- Top housing of a laboratory sampler, over a mains supply and boards. Solvent drips on it.
- Datum: turret axis at bench level; x right, y back, mm.
- A fixed column of radius 75 rises through it at the datum. Its gutter, of radius 82, catches what runs in round the column and sheds it at both sides, where it is left out from y = −26 to 26. Its rim is at 83.6 in front, falls to 78 at these open ends, and arches to 102 over the drive's belt behind.
- Five vials, 22.5 × 46, stand at radius 136, at 0°, ±15° and ±30° from the front; floors at height 53.
- A 246 tray turns about x = −204, up to height 63. A needle guide 53 wide comes down to 67.5 over its edge.
- Hot inlet at (136, 0): 35 round it free.
- Keypad, 175 × 79, centred near (0, −216, 67), sloping 60°.
- M4 pillars: (±65, −80), tops at 70.7; (±72, 104), tops at 75.7.
- Motor drive at (0, 100), up to 102.
- Openings from height 16: sockets behind, 146 × 44; belt at left, 44 × 12.
- 600 a year; tool without side actions.

Mains parts underneath call for a flame-retardant plastic, and so many shapes in one skin call for moulding. The shell is of unfilled PBT of class V-0. ABS wouldn't stand the drips: acetone, ethyl acetate and toluene soften or dissolve it, and a spill left in a cup could eat through the 1.9 mm floor. None of the three dissolves PBT at room temperature. Dichloromethane swells it, so a spill of that must be wiped up at once. PBT shrinks by 1.5 to 2% in the mould, against some 0.5% for ABS; from a tool cut for ABS, the 375 mm shell would come out 4 to 6 mm short. The model below holds the finished sizes, and the tool is cut larger by the shrinkage of the grade that is bought. Walls are 2.4 mm with 0.75° draft and 1.2 mm inside corners; those of the vial cups and screw recesses are 1.9 mm, with 0.5° and 1° draft.

The tool opens straight up. The socket and belt openings therefore run out through the lower edge, where the core forms them.

The vials stand in closed cups of 23.4 mm, so a spill there stays out of the inside. The deck is 87 mm high and crowned, and drips run to the sides. A hump of 106 mm clears the motor drive.

Both sides are scalloped to 124.3 mm radius. On the left that leaves 1.3 mm round the tray; on the right the wall stays 56 mm from the inlet's axis. Above 62 mm the sides step back, because the needle guide overlaps the shell at the outermost vials.

Four screws sit in deep recesses on their pillars, which keeps the deck clean and the pillars short.

CAD program (build123d, mm):

```python
"""Base shell, moulded in unfilled V-0 PBT. Sizes are those of the finished part; the tool adds the shrinkage."""

from functools import cache
from math import cos, hypot, radians, sin, tan
from build123d import *

UP = (0, 0, 1)
BACK = (0, 1, 0)
RIGHT = (1, 0, 0)
STANDING, HANGING = (Align.CENTER, Align.CENTER, Align.MIN), (Align.CENTER, Align.CENTER, Align.MAX)
CLEAR = {2.5: 2.9, 3: 3.4, 4: 4.5, 5: 5.5}


def polar(r, angle):
    return (r * cos(radians(angle)), r * sin(radians(angle)))


def ring_of(r, *angles):
    return [polar(r, a) for a in angles]


def pair(*spots):
    """Each spot and its twin across the middle plane."""
    return [(side * x, *rest) for x, *rest in spots for side in (-1, 1)]


def at_z(spots, z):
    return [(x, y, z) for x, y in spots]


def slope(angle):
    return tan(radians(angle))


needle_r = 136  # turret axis to needle
tray_x = -204
wall, draft_angle = 2.4, 0.75
root_r = wall / 2  # the radius of inside corners between walls
plate_t, arm_t, chassis_t = 7.94, 4.76, 3.04
chassis_z = plate_t + arm_t
floor_z = chassis_z + chassis_t
shell_z, shell_top = 16, 110
base_half, base_side_r, base_widest_y = 107.8, 1200, -10
base_front, base_front_r, base_front_corner = -241, 1200, 13
base_rear, base_rear_r, base_rear_corner = 135, 740, 4
deck_z, deck_r = 87, 520
hump_z, hump_r, hump_half, hump_lean = 106, 290, 57, 8
scallop_r = 124.3
ledge_z, ledge_x, ledge_r, ledge_blend = 62, 82, 282, 7
shell_edge, brow_blend = 2, 10
column_r, column_gap = 75, 0.5
pad_y, pad_end, pad_width, pad_depth, pad_blend = -133.5, (52, -124), 63, 0.8, 0.7
well_angles = [-90 + 15 * k for k in range(-2, 3)]
well_spots = ring_of(needle_r, *well_angles)
well_d, well_z = 23.4, 53  # 10 mL vials, 22.5 x 46
front_posts, front_post_h, front_recess = pair((65, -80)), 55, 11
rear_posts, rear_post_h, rear_recess = pair((72, 104)), 60, 12
rear_notch, belt_notch = (146, 44), (44, 12)
panel_tilt = 60
panel = Plane((0, -215.8, 66.9), x_dir=RIGHT, z_dir=(0, -sin(radians(panel_tilt)), cos(radians(panel_tilt))))
bezel_top, bezel_corner, bezel_knee, bezel_bottom = 34, (87.4, 19), (81.5, -34.5), -45.3
bezel_top_round = 2.5
bezel_knee_round = 15
bezel_gap = 0.25
bezel_rim = 3
seat_w = -wall - 0.3
seat_x = 83
seat_v = (-2, 10)


def seat(point, way=UP):
    """A place on a face that looks that way."""
    return Location(Plane(point, z_dir=way))


def holes(points, way, d, depth):
    with Locations(*[seat(p, way) for p in points]):
        Cylinder(d / 2, depth, align=HANGING, mode=Mode.SUBTRACT)


def posts(spots, r, z0, z1, lean=0.0, mode=Mode.ADD):
    """Round posts from z0, where their radius is r, up to z1; they widen upward by lean."""
    with Locations(*at_z(spots, z0)):
        if lean:
            Cone(r, r + (z1 - z0) * slope(lean), z1 - z0, align=STANDING, mode=mode)
        else:
            Cylinder(r, z1 - z0, align=STANDING, mode=mode)


def outline(points, plane=Plane.XY):
    """A closed outline; a third number rounds that corner."""
    with BuildSketch(plane) as sketch:
        corners = [p[:2] for p in points]
        area = sum(a[0] * b[1] - a[1] * b[0] for a, b in zip(corners, corners[1:] + corners[:1]))
        Polygon(*(corners if area > 0 else corners[::-1]), align=None)
        for x, y, *r in points:
            if r:
                fillet(sketch.vertices().sort_by_distance((x, y, 0))[0], r[0])
    return sketch.sketch


def symmetric(half):
    """The right half of an outline, and its mirror image."""
    return half + [(-x, *rest) for x, *rest in reversed(half)]


def across(y):
    """The x-z plane at y; it looks to the front."""
    return Plane.XZ.offset(-y)


def notch(width, height, plane, depth):
    """A window that is open below and widens that way, as the mould needs it."""
    with BuildPart() as cutter:
        flare = (height + 2) * slope(3)
        extrude(outline(symmetric([(width / 2 + flare, -2), (width / 2, height, 2)]), plane), depth)
    return cutter.part


def base_plan(inset):
    with BuildSketch() as plan:
        with Locations((base_side_r - base_half, base_widest_y)):
            Circle(base_side_r - inset)
        for centre, r in (((base_half - base_side_r, base_widest_y), base_side_r), ((0, base_front + base_front_r), base_front_r), ((0, base_rear - base_rear_r), base_rear_r)):
            with Locations(centre):
                Circle(r - inset, mode=Mode.INTERSECT)
        fillet(plan.vertices().group_by(Axis.Y)[0], base_front_corner - inset)
        fillet(plan.vertices().group_by(Axis.Y)[-1], max(base_rear_corner - inset, 3))
    return plan.sketch


def bezel_outline(grow, plane=Plane.XY):
    (x0, y0), (x1, y1) = bezel_corner, bezel_knee
    with BuildSketch(plane) as sketch:
        with BuildLine():
            ThreePointArc((x0, y0), (0, bezel_top), (-x0, y0))
            Line((-x0, y0), (-x1, y1))
            ThreePointArc((-x1, y1), (0, bezel_bottom), (x1, y1))
            Line((x1, y1), (x0, y0))
        make_face()
        fillet(sketch.vertices().group_by(Axis.Y)[0], bezel_knee_round)
        fillet(sketch.vertices().group_by(Axis.Y)[-1], bezel_top_round)
        if grow:
            offset(amount=grow)
    return sketch.sketch


def crown(top, r, half, lean, y, foot=0):
    """An upright section under an arc, with sides that lean in."""
    with BuildSketch(across(y)) as section:
        with Locations(Location((0, top - r), -90)):
            Circle(r)
        add(outline(symmetric([(half + (deck_z - foot) * slope(lean), foot), (half - (top + 5 - deck_z) * slope(lean), top + 5)])), mode=Mode.INTERSECT)
    return section.sketch


def wash_pad(inset):
    """The shallow recess round the wash wells."""
    with BuildPart() as pad:
        with BuildSketch(Plane.XY.offset(ledge_z)):
            with BuildLine():
                arc = ThreePointArc((-pad_end[0], pad_end[1]), (0, pad_y), pad_end)
            SlotArc(arc.edge(), pad_width + 2 * inset)
        extrude(amount=shell_top - ledge_z)
        extrude(crown(deck_z - pad_depth - inset, deck_r - inset, 2 * base_half, 0, 0), -base_front, mode=Mode.SUBTRACT)
    return pad.part


def creases(part):
    """The edges at which two faces meet at an angle."""
    normals = {}
    for face in part.faces():
        for edge in face.edges():
            normals.setdefault(edge, []).append(face.normal_at(edge @ 0.5))
    return ShapeList(edge for edge, n in normals.items() if n[0].get_angle(n[-1]) > 3)


@cache
def base_form(inset):
    """The base as one solid, inset under its skin. The edges of the shell's outside and of its hollow are rounded."""
    edge_r = {0: shell_edge, wall: root_r}.get(inset)
    with BuildPart() as roof:
        extrude(crown(deck_z - inset, deck_r - inset, 2 * base_half, 0, base_rear + 10), base_rear - base_front + 20)
        extrude(crown(hump_z - inset, hump_r - inset, hump_half - inset, hump_lean, base_rear + 10), base_rear + 10)
        along = roof.edges().filter_by(Axis.Y).filter_by_position(Axis.X, -hump_half - 3, hump_half + 3).group_by(Axis.Z)
        fillet(along[-1], 4.5 - inset)
        fillet(roof.edges().filter_by(Axis.Y).filter_by_position(Axis.X, -hump_half - 3, hump_half + 3).group_by(Axis.Z)[0], 4 + inset)
        rise = bezel_top - bezel_corner[1]
        brow_r = (bezel_corner[0] ** 2 + rise**2) / (2 * rise)
        with BuildSketch(panel.offset(2)):
            with Locations(Location((0, bezel_top - brow_r), -90)):
                Circle(brow_r + bezel_rim - inset)
            Rectangle(2 * base_half, 90, mode=Mode.INTERSECT)
        extrude(amount=-45)
    with BuildPart() as form:
        below = 1 if inset else 0
        extrude(Pos(0, 0, shell_z - below) * base_plan(inset), shell_top - shell_z)
        draft(form.faces().sort_by(Axis.Z)[1:-1], Plane.XY.offset(shell_z), draft_angle)
        add(roof.part, mode=Mode.INTERSECT)
        split(bisect_by=panel.offset(-inset), keep=Keep.BOTTOM)
        posts(pair((tray_x, 0)), scallop_r + inset, shell_z - 2, shell_top, draft_angle, Mode.SUBTRACT)
        for side in (-1, 1):
            axis = side * (ledge_x + ledge_r)
            rim = [(0, ledge_z - inset), (ledge_r + inset, ledge_z - inset, ledge_blend + inset), (ledge_r + inset + 2, shell_top), (0, shell_top)]
            revolve(outline([(axis + side * r, *rest) for r, *rest in rim], Plane.XZ), Axis((axis, 0, 0), UP), mode=Mode.SUBTRACT)
        if edge_r:
            fillet(creases(form.part).filter_by(lambda e: e.center().Y < pad_y - pad_width / 2 and abs(e.center().X) < 1).sort_by(Axis.Y)[-1], brow_blend + inset)
            edges = creases(form.part).filter_by(lambda e: e.bounding_box().max.Z > shell_z + 1 and hypot(e.center().X, e.center().Y) > column_r)
            fillet(edges.filter_by(lambda e: not inset or panel.to_local_coords(e @ 0.5).Z < seat_w), edge_r)  # inside, the keypad's opening leaves no wall to blend into
        add(wash_pad(inset), mode=Mode.SUBTRACT)
        if not inset:
            fillet(form.edges(Select.NEW).filter_by(lambda e: hypot(e.center().X, e.center().Z - deck_z + deck_r) > deck_r - 0.01), pad_blend)
        with BuildPart(mode=Mode.PRIVATE) as cups:
            posts(well_spots, well_d / 2 + 0.8 * inset, well_z - 0.8 * inset, shell_top, 0.5)
            fillet(cups.edges().group_by(Axis.Z)[0], root_r + 0.8 * inset)
            for spots, d, h in ((front_posts, front_recess, front_post_h), (rear_posts, rear_recess, rear_post_h)):
                posts(spots, d / 2 + 0.8 * inset, floor_z + h + wall - inset, deck_z + 1, 1)
                if not inset:
                    fillet(cups.edges(Select.LAST).group_by(Axis.Z)[0], root_r)
        add(cups.part, mode=Mode.SUBTRACT)
        if inset == wall:
            fillet(form.edges(Select.NEW), root_r)
    return form.part


@cache
def shell_windows():
    """The ways through the shell that its core forms: column, rear panel and tray belt."""
    with BuildPart() as column:
        posts([(0, 0)], column_r + column_gap + 0.45, deck_z - 14, hump_z + 2, -draft_angle)
    rear = notch(*rear_notch, across(base_rear + 60).shift_origin((0, base_rear + 60, shell_z)), 72)
    belt = notch(*belt_notch, Plane((tray_x / 2 - 70, 0, shell_z), x_dir=BACK, z_dir=RIGHT), 102)
    return column.part, rear, belt


def bezel_seat(side):
    """A tab behind the keypad's opening; its upper end leans as the mould needs it."""
    (low, high), far = seat_v, bezel_corner[0] + 1.5
    faces = ((0.1 - wall, seat_x, high), (seat_w - wall, seat_x + 0.4, high - (wall + 0.4) * slope(panel_tilt + 2)))
    with BuildPart() as tab:
        loft([outline([(side * x, low), (side * far, low), (side * far, top), (side * x, top)], panel.offset(w)) for w, x, top in faces], ruled=True)
    return tab.part


@cache
def make_base_shell():
    with BuildPart() as shell:
        add(base_form(0))
        add(base_form(wall), mode=Mode.SUBTRACT)
        add(list(shell_windows()), mode=Mode.SUBTRACT)
        add([bezel_seat(side) for side in (-1, 1)])
        extrude(bezel_outline(bezel_gap, panel.offset(1)), seat_w - 1, mode=Mode.SUBTRACT)
        holes(at_z(front_posts + rear_posts, deck_z), UP, CLEAR[4], 25)
    return shell.part


result = make_base_shell()
```
